A drone's landing leg hangs in a fork and folds 75 degrees by hand. This pin is its hinge.
- Datum: outer face of the front cheek, measured rearward.
- Aluminium cheeks lie from 0 to 4 mm and from 16.2 to 20.2 mm. A 12 mm aluminium tongue turns between them. All three have 6.00 mm reamed holes.
- Worst load: 3.4 kN across the pin from the tongue, when the aircraft lands drifting sideways with the leg locked.
- A lock shaft runs parallel, 12.5 mm away. Its spring washer in front is 12 mm across and its collar behind is 11 mm across.
- The lock's lever turns in a plane 4.5 mm behind the rear cheek.
- It must come out for service and must not seize in damp, dusty air.
- 80 a year.

The load crosses the pin at two planes, one on each side of the tongue. At 5.96 mm diameter they have 56 mm² together, so 3.4 kN gives 61 MPa of shear. C360 brass would carry that. It also runs well against aluminium and doesn't rust.

Bending rules it out. Each cheek takes 1.7 kN, and its middle lies 5.1 mm from the middle of the tongue's near half. That puts 8.7 N m on the pin, or 417 MPa at 5.96 mm diameter, and C360 yields at about 310 MPa. A brass pin would bend in the worst landing and jam in its holes. So I chose 17-4PH stainless bar in condition H1025. It yields at about 1000 MPa, 2.4 times the stress, and doesn't rust either. Stainless, like brass, makes wet aluminium corrode, so the pin goes in greased.

The shank is plain through both cheeks, with 0.04 mm of play in the holes. The groove for a 5 mm retaining clip starts just beyond the rear cheek, so it never weakens a loaded section. The pin ends 2.4 mm behind that cheek, clear of the lever.

In front, a 10 mm head, 3 mm thick, stays 1.5 mm from the lock's washer. A shallow recess, 6 mm across, is turned into its face. Pull the clip and the pin slides out forward.

CAD program (CadQuery, mm):

```python
"""Pivot pin, 17-4PH stainless H1025. z = 0 is the front cheek's outer face and z runs forward, so the cheeks lie at negative z; the shank is whole through both cheeks."""

import cadquery as cq

FORK = 12.2
CHEEK = 4
PIVOT_D = 6
PIVOT_PLAY = 0.04
FORK_OUT = FORK / 2 + CHEEK


def half_section(profile):
    """The (radius, z) profile of a round piece, ready to revolve about z."""
    return cq.Workplane("XZ").polyline(profile).close()


CLIP_GROOVE = 5
CLIP_THICK = 0.7
CLIP_PLAY = 0.05
CLIP_END = 1.6
PIN_HEAD, PIN_HOLLOW = (10, 3), (6, 1.5)
PIN_CLIP_Z = -2 * FORK_OUT - 0.1 - CLIP_THICK
PIN_END = PIN_CLIP_Z - CLIP_END
PIN_OUTSIDE = [(PIVOT_D / 2 - 0.5, PIN_END), ((PIVOT_D - PIVOT_PLAY) / 2, PIN_END + 0.5), ((PIVOT_D - PIVOT_PLAY) / 2, 0), (PIN_HEAD[0] / 2, 0),
               (PIN_HEAD[0] / 2, PIN_HEAD[1] - 0.5), (PIN_HEAD[0] / 2 - 0.5, PIN_HEAD[1])]
PIN_GROOVE = (PIN_CLIP_Z, PIN_CLIP_Z + CLIP_THICK + CLIP_PLAY)


def ring(bore, d, z0, z1):
    return cq.Workplane("XY", origin=(0, 0, z0)).circle(d / 2).circle(bore / 2).extrude(z1 - z0)


pin = (
    half_section([(0, PIN_END), *PIN_OUTSIDE, (0, PIN_HEAD[1])])
    .revolve(360, (0, 0, 0), (0, 1, 0))
    .cut(ring(CLIP_GROOVE, PIVOT_D, *PIN_GROOVE))
    .faces(">Z")
    .workplane(origin=(0, 0, PIN_HEAD[1]))
    .hole(PIN_HOLLOW[0], PIN_HOLLOW[1])
)

result = pin
```
